This is the long bar of a gas grill's cooking grid. Laid as placed, end for end, or upside down, the grid must give three cooking heights at least 30 mm apart.

- Ledges, measured from the top inner edge of the front ledge:
  - front ledge: height 0, reaching 11 mm forward
  - front upper step: 7.5 up, from 11.5 to 24.5 forward, then a wall
  - rear lower ledge: 46 down, from 380 to 393 back, then a wall
  - rear upper ledge: 33.4 up, from 396 to 409 back, then a wall
- Each position uses one front and one rear support and should fall slightly to the rear.
- Load: 24 N at mid-span, hot, with little sag.
- Crossbars as thick as the bar are resistance welded on near both ends and beside any change of height: the front one on top, the others underneath.
- Food contact, grease, outdoor storage.
- 36 per grill, 72,000 a year.

One crank can serve all three positions if its height suits the ledges. A fall of 1.5° drops 10.6 mm over the 406 mm span. A 44 mm crank therefore lands on the upper rear ledge (44 − 10.6 = 33.4). Upside down the grid uses the same two ledges, with its end crossbar on the rear one. End for end, the tail's crossbar stands on the front ledge and the run reaches the lower rear one.

The rod is 416 mm long because the end-for-end position has only about 417 mm between walls. It has a 369 mm run, a 19 mm slope and a 28 mm tail, which leaves straight lengths for the crossbar welds.

Material is 7.94 mm stainless 304 rod. At 24 N it sees 24 × 406 / 4 / 49.1 = 50 MPa and sags about 0.9 mm cold. At 500 °C the steel is about a sixth less stiff, so it sags about 1.1 mm; 6 mm rod would sag about 3.3 mm. A wire bender forms both bends at 12 mm radius, 1.5 diameters. The rod is deburred. The grid is pickled and passivated for food and weather after the crossbars are welded on, since the welds tint the steel.

The part in CadQuery (millimetres):

```python
"""Grid rod, as placed.

The origin is the centre of the rod's front end, with Y to the rear and Z up.
In the grill it lies 10 forward of the front ledge's top inner edge and 4.2 above it,
and the rod falls 1.5 degrees to the rear.
"""

import math

import cadquery as cq

ROD_D = 7.938
GRID_RUN, CRANK, GRID_TAIL = 369, (19, 44), 28
BEND_R = 12


def grid_rod_path():
    y, z = CRANK
    angle = math.atan2(z, y)
    t = BEND_R * math.tan(angle / 2)  # corner to tangent point
    dy, dz = t * math.cos(angle), t * math.sin(angle)
    return (
        cq.Workplane("YZ")
        .moveTo(0, 0)
        .lineTo(GRID_RUN - t, 0)
        .tangentArcPoint((t + dy, dz))
        .lineTo(GRID_RUN + y - dy, z - dz)
        .tangentArcPoint((dy + t, dz))
        .lineTo(GRID_RUN + y + GRID_TAIL, z)
    )


path = grid_rod_path()

result = cq.Workplane("ZX").circle(ROD_D / 2).sweep(path)
```
